- Carries three squeezing rollers round a tube pump's track at 250 rpm, both ways. Peak torque 0.69 N m; 100 N outward on each roller.
- Datum: the rear face, which meets a spacer ring on the shaft.
- Shaft: 9.97 mm, ending at 21.5 mm. A 3 mm wide key, 1.2 mm proud, lies from 3 to 19 mm. An M4 end screw with a 16 mm washer clamps from the front.
- Roller axles: on a 29 mm radius, 120 degrees apart, from 5 to 20 mm, with 5.98 mm spigots 1 mm long at each end. M3 screws come through them from the front and reach the datum.
- Rollers: 16.8 mm across, as long as the space for them. Only their bearings' inner rings, 8.2 mm across, may be clamped.
- A front flange with a 20 mm bore starts at 20 mm and needs centring.
- Track: 80 mm diameter. The flattened tube must stay on the rollers.
- 300 a year.

I turn hub and rear flange as one piece from aluminium 6061, so that the bore and the seat for the front flange are cut in one holding. The flange is 5 mm thick and 78 mm across. It runs 1 mm from the track, too close for the tube to escape, and its inner edge is rounded by 1 mm to spare the tube.

The hub is 19.96 mm across and 22 mm long. Its last 2 mm centre the front flange, and it stands 0.5 mm past the shaft, so the end screw clamps the hub.

Sockets of 6 mm, 1.2 mm deep, take the axle spigots, with M3 threads behind them. Round each socket an 8 mm boss bears on the inner ring, and a relief 0.5 mm deep lets the roller's end run free.

The keyway is broached 1.4 mm deep. Peak torque puts 0.69 / 0.005 = 138 N on the key, under 10 MPa on its side.

CAD program (CadQuery, mm):

```python
"""Rotor. Hub and rear flange"""

import math
import cadquery as cq

LEAD_IN = 0.3  # chamfer on bores, spigots and shaft ends


def polar(radius, degrees, centre=(0, 0)):
    return (centre[0] + radius * math.cos(math.radians(degrees)), centre[1] + radius * math.sin(math.radians(degrees)))


B6000 = (10, 26, 8, 15.1)
SPIGOT_D = 6
SOCKET_DEPTH = 1.2
KEY_W = 3
KEY_WAY = 1.4
ROLLER_R = 29
AXLE_D = 8
RELIEF_D = 17.5
RELIEF_DEPTH = 0.5
ROLLER_ANGLES = (90, 210, 330)
ROLLERS = [polar(ROLLER_R, a) for a in ROLLER_ANGLES]
ROTOR_D, GUIDE_EDGE = 78, 1  # the flanges run 1 from the track and keep the flattened tube on the rollers; their inner edges are round
ROTOR_T = 5
ROTOR_HUB_D = 20
ROTOR_L = 22
HUB_PLAY = 0.04


def rims(part, d, z):
    """The round edges of diameter d at height z."""
    return part.edges("%CIRCLE").filter(lambda e: abs(2 * e.radius() - d) < 1e-3 and abs(e.Center().z - z) < 1e-3)


def roller_reliefs(z):
    """A ring round each axle's boss, in which the roller's end runs free."""
    return (
        cq.Workplane("XY", origin=(0, 0, z))
        .pushPoints(ROLLERS)
        .circle(RELIEF_D / 2)
        .circle(AXLE_D / 2)
        .extrude(-RELIEF_DEPTH)
    )


hub = ROTOR_HUB_D - HUB_PLAY
flange = (
    cq.Workplane("XY")
    .circle(ROTOR_D / 2)
    .extrude(ROTOR_T)
    .faces(">Z").edges().fillet(GUIDE_EDGE)
    .faces("<Z").edges().chamfer(LEAD_IN)
)
rotor = (
    flange
    .union(cq.Workplane("XY").circle(hub / 2).extrude(ROTOR_L).faces(">Z").edges().chamfer(LEAD_IN))
    .cut(cq.Workplane("XY").circle(B6000[0] / 2).extrude(ROTOR_L))
    .copyWorkplane(cq.Workplane("XY", origin=(0, 0, ROTOR_T)))
    .pushPoints(ROLLERS)
    .cboreHole(3, SPIGOT_D, SOCKET_DEPTH)
)
rotor = rims(rotor, B6000[0], 0).chamfer(LEAD_IN)
rotor = rims(rotor, SPIGOT_D, ROTOR_T).chamfer(LEAD_IN)
rotor = rotor.cut(roller_reliefs(ROTOR_T))
rotor = rotor.cut(
    cq.Workplane("XY").box(B6000[0] / 2 + KEY_WAY, KEY_W, ROTOR_L, centered=(False, True, False))
)

result = rotor
```
